We build up the camshaft of a small four-stroke engine from separate lobes, and you have the lobe. It is fixed on a plain shaft seat of 16.03 mm; neighbouring lobes sit 30 mm away.

It lifts a flat tappet of 28 mm diameter, centred on the lobe, whose face is 14 mm from the shaft's axis when the valve starts to move. The lift is 6 mm, over 110° of cam rotation. The valve gear has 0.1 mm of play, which must be taken up, and given back, at no more than 0.2 m/s.

The shaft turns at 3,000 rpm. The tappet presses with up to 1 kN while it opens, and with 275 N at full lift when turning slowly. Oil is sprayed on. 360 a year.

A flat tappet needs a convex cam, so I build the outline from arcs: heel, ramp, flank and a nose of 3 mm radius. Over 20° the ramp rises 0.1 mm from a heel of 13.9 mm. It ends at 0.55 mm per radian, which at 314 rad/s is 0.17 m/s.

The contact wanders up to 11.9 mm off the tappet's centre. With a lobe 10 mm wide, its corner reaches √(11.9² + 5²) = 12.9 mm, inside the tappet's 14 mm. A 15 mm lobe would run over the edge.

At full lift the nose sees about 580 MPa of contact pressure, which calls for hardened steel: 100Cr6, milled, hardened, and then ground in the bore and all round the outline. Hardening can warp the lobe by a few hundredths of a millimetre, too much for a ramp only 0.1 mm high, and the tappet needs a smooth track.

The 16 mm bore is 0.03 mm tight on the seat. That grips with roughly 60 N m, against 1 kN × 11.9 mm = 12 N m, so no key is needed. The angle is set while pressing.

The part in build123d (millimetres):

```python
"""Cam lobe. A cam of arcs for a flat tappet: heel, ramp, flank and nose."""

from build123d import *

LEAD_IN = 0.4
X = Vector(1, 0, 0)
HANGING = (Align.CENTER, Align.CENTER, Align.MAX)
CAM_BASE_R = 14
CAM_NOSE_R = 3
VALVE_LIFT = 6
CAM_HALF_OPEN = 55
CAM_SEAT_D = 16
CAM_RAMP, CAM_RAMP_OFFSET = 20, 1.6  # the ramps take up 0.1 of lash and seat the valve at 0.17 m/s


def drilled(places, d, depth):
    """A plain hole down from each place."""
    with Locations(places):
        Cylinder(d / 2, depth, align=HANGING, mode=Mode.SUBTRACT)


def seat(places, d, depth):
    """A fitting bore with a lead-in chamfer."""
    drilled(places, d, depth)
    with Locations(places):
        Cone(d / 2, d / 2 + LEAD_IN, LEAD_IN, align=HANGING, mode=Mode.SUBTRACT)


opens, ramps = (X.rotate(Axis.Z, angle) for angle in (CAM_HALF_OPEN, CAM_HALF_OPEN + CAM_RAMP))
ramp_at, nose_at = ramps * -CAM_RAMP_OFFSET, X * (CAM_BASE_R + VALVE_LIFT - CAM_NOSE_R)
ramp_r = CAM_BASE_R - ramp_at.dot(opens)
reach, drop = nose_at - ramp_at, ramp_r - CAM_NOSE_R
back = (reach.length ** 2 - drop ** 2) / (2 * (drop - reach.dot(opens)))
heel, low, high = ramp_at + ramps * ramp_r, ramp_at + opens * ramp_r, nose_at + (reach + opens * back).normalized() * CAM_NOSE_R
with BuildPart() as lobe:
    with BuildSketch():
        with BuildLine():
            RadiusArc(high, low, -back - ramp_r)
            RadiusArc(low, heel, -ramp_r)
            mirror(about=Plane.XZ)
            ThreePointArc(heel, (-heel.length, 0), (heel.X, -heel.Y))
            ThreePointArc((high.X, -high.Y), (CAM_BASE_R + VALVE_LIFT, 0), high)
        make_face()
    extrude(amount=5, both=True)
    seat(Pos(0, 0, 5), CAM_SEAT_D, 10)

result = lobe.part
```
